A palletizing robot keeps its load level with parallel links. This one runs between an anchor on the turret and a triangular link at the elbow, and its two pivot axes must be 1,250 mm apart and parallel.

Measure sideways from the rod's middle plane. The anchor's bearing boss has its face at +33, the triangle's at -33, and each carries a fixed cover 8 thick that the rod must not touch. A 45 mm pin passes through each end of the rod into its boss and must not turn in the rod. Each pin has a 90 mm head with six countersunk M6 screws on a 70 circle, on the side away from its boss.

The load reaches 5 kN. It is mostly a pull, comes and goes with every package, and can turn to a push in a hard stop. 200 a year, painted, in a dusty hall.

Stiffness and an exact length matter more here than strength. Ductile iron, sand cast, gives eyes and shank in one piece with no welds to fatigue.

The shank is an I-section 54 deep and 34 wide with a 12 mm web. Its weaker axis has about 55,000 mm⁴, so over 1,250 mm it buckles at π² × 169,000 × 55,000 / 1,250² = 59 kN, more than ten times the load. Cross ribs divide the sunk panels into three, and the shank widens toward the eyes.

Each eye is 42 wide, which leaves 4 to the cover beside it, and 104 across, so the pin's 90 head seats fully. The heads sit on opposite sides, so one eye is tapped on each face. Both 45 bores are cut from the same side in one set-up, because their spacing is what keeps the load level.

CAD program (CadQuery, mm):

```python
"""Rear rod."""

import math
import cadquery as cq

LOWER_ARM = 1250
DRAFT = 2  # degrees
SEAL = 45
EYE_R = 52
EYE_WIDTH = 42
RIM = 9
ROD_DEPTH, ROD_WIDTH, WEB = 54, 34, 12

ends, half, neck = [(0, 0), (LOWER_ARM, 0)], ROD_DEPTH / 2, 120
face = EYE_WIDTH / 2

# the flanks run from the eyes into the bar with a radius of 200
x0, y0 = 16, EYE_R - 6
x1, y1 = neck - 40, half + 2
steep = math.atan2(y0 - y1, x1 - x0)
shallow = math.atan2(y1 - half, LOWER_ARM / 2 - x1)
reach = 200 * math.tan((steep - shallow) / 2)
xa, ya = x1 - reach * math.cos(steep), y1 + reach * math.sin(steep)
xb, yb = x1 + reach * math.cos(shallow), y1 - reach * math.sin(shallow)

# the bar, drafted both ways from the parting
upper = (
    cq.Workplane("XY")
    .moveTo(x0, -y0)
    .lineTo(xa, -ya)
    .tangentArcPoint((xb, -yb), relative=False)
    .lineTo(LOWER_ARM / 2, -half)
    .lineTo(LOWER_ARM - xb, -yb)
    .tangentArcPoint((LOWER_ARM - xa, -ya), relative=False)
    .lineTo(LOWER_ARM - x0, -y0)
    .lineTo(LOWER_ARM - x0, y0)
    .lineTo(LOWER_ARM - xa, ya)
    .tangentArcPoint((LOWER_ARM - xb, yb), relative=False)
    .lineTo(LOWER_ARM / 2, half)
    .lineTo(xb, yb)
    .tangentArcPoint((xa, ya), relative=False)
    .lineTo(x0, y0)
    .close()
    .extrude(ROD_WIDTH / 2, taper=DRAFT)
)
piece = upper.union(upper.mirror("XY"))

# the sunk panels that leave the bar with an I-section
stops = [EYE_R + 2, LOWER_ARM / 3, 2 * LOWER_ARM / 3, LOWER_ARM - EYE_R - 2]
for start, stop in zip(stops, stops[1:]):
    length, width = stop - start - 14, ROD_DEPTH + 2 - 2 * RIM + 1
    sunk = (
        cq.Workplane("XY", origin=((start + stop) / 2, 0, -ROD_WIDTH / 2 - 1))
        .rect(length - 16, width - 16)
        .offset2D(8)
        .extrude(ROD_WIDTH / 2 + 1 - WEB / 2, taper=DRAFT)
        .faces(">Z")
        .edges()
        .fillet(4)
    )
    piece = piece.cut(sunk).cut(sunk.mirror("XY"))

# the eyes, drafted away from the parting and faced to width
rim_r = EYE_R - face * math.tan(math.radians(DRAFT - 0.5))
for x, y in ends:
    eye = (
        cq.Workplane("XZ", origin=(x, y, 0))
        .polyline([(0, -face), (rim_r, -face), (EYE_R, 0), (rim_r, face), (0, face)])
        .close()
        .revolve(360, (0, 0, 0), (0, 1, 0))
    )
    piece = piece.union(eye)

# both bores, with a 1 mm lead-in chamfer on the outer side
piece = (
    piece.copyWorkplane(cq.Workplane("XY", origin=(0, 0, face)))
    .pushPoints(ends)
    .cskHole(SEAL, SEAL + 2, 90)
)

# M6 screw holes: 16 of thread, drilled 18 deep
screw = (
    cq.Workplane("XZ")
    .polyline([(0, -18 - 2.5 / math.tan(math.radians(70))), (2.5, -18), (2.5, -16), (3, -16), (3, 0), (0, 0)])
    .close()
    .revolve(360, (0, 0, 0), (0, 1, 0))
    .val()
)

# One pin comes from each side, so each face has one screw circle.
inner_side = cq.Plane(origin=(0, 0, -face), xDir=(1, 0, 0), normal=(0, 0, -1))
outer_side = cq.Plane(origin=(LOWER_ARM, 0, face), xDir=(1, 0, 0), normal=(0, 0, 1))
for side in (inner_side, outer_side):
    screws = cq.Workplane(side).polarArray(35, 30, 360, 6).eachpoint(lambda loc: screw.moved(loc), True)
    piece = piece.cut(screws)

result = piece
```
